Two panel sockets, one for power and one for data, screw into the back of a robot's steel post. The post's wall is too thin to hold them, so each needs a threaded seat. 200 seats a year.

Requirements:
- Post: tube 100 mm outside, 3 mm wall, mild steel, coated after welding. The sockets' axes are square to it and 60 mm apart.
- Socket: thread M20 × 1, 16 mm long, behind a flat flange 26 mm across that must seat all round.
- Cables leave the socket's rear end and turn up inside the post.
- The seat must withstand plugs being pulled and wrenched by hand for years.
- The socket's shell is the robot's earth contact, so it needs bare metal.

The post's own wall would give three turns of a 1 mm thread. A separate ring gives the full 16 mm, so I saw it from steel tube 25 mm across and tap it M20 × 1. That leaves 2.5 mm of wall outside the thread. Mild steel welds to the post. The weld's heat pulls so thin a ring out of round, so the tap goes through once more after welding, before the post is coated.

The ring sits in a hole in the post and stands 2 mm proud of it at the crown. The round post falls away by another 1.6 mm at the ring's sides, so the weld has 2 to 3.6 mm of height all round and the flange touches only the ring's flat end. The 26 mm flange covers that end.

The other end lies 14 mm inside the post's outer face, which leaves most of the 94 mm bore free for the cables to turn. The thread must be kept free of coating, so that it earths the socket.

CAD program (OpenSCAD, mm):

```openscad
// Socket boss.

$fn = 96;

INLET_D = 20;
INLET_BOSS_D = 25;
INLET_BOSS_L = 16;

eps = 0.01;

module ring(inner, outer, z0, z1) {
    translate([0, 0, z0])
        difference() {
            cylinder(d = outer, h = z1 - z0);
            translate([0, 0, -eps])
                cylinder(d = inner, h = z1 - z0 + 2 * eps);
        }
}

ring(INLET_D, INLET_BOSS_D, -INLET_BOSS_L, 0);
```
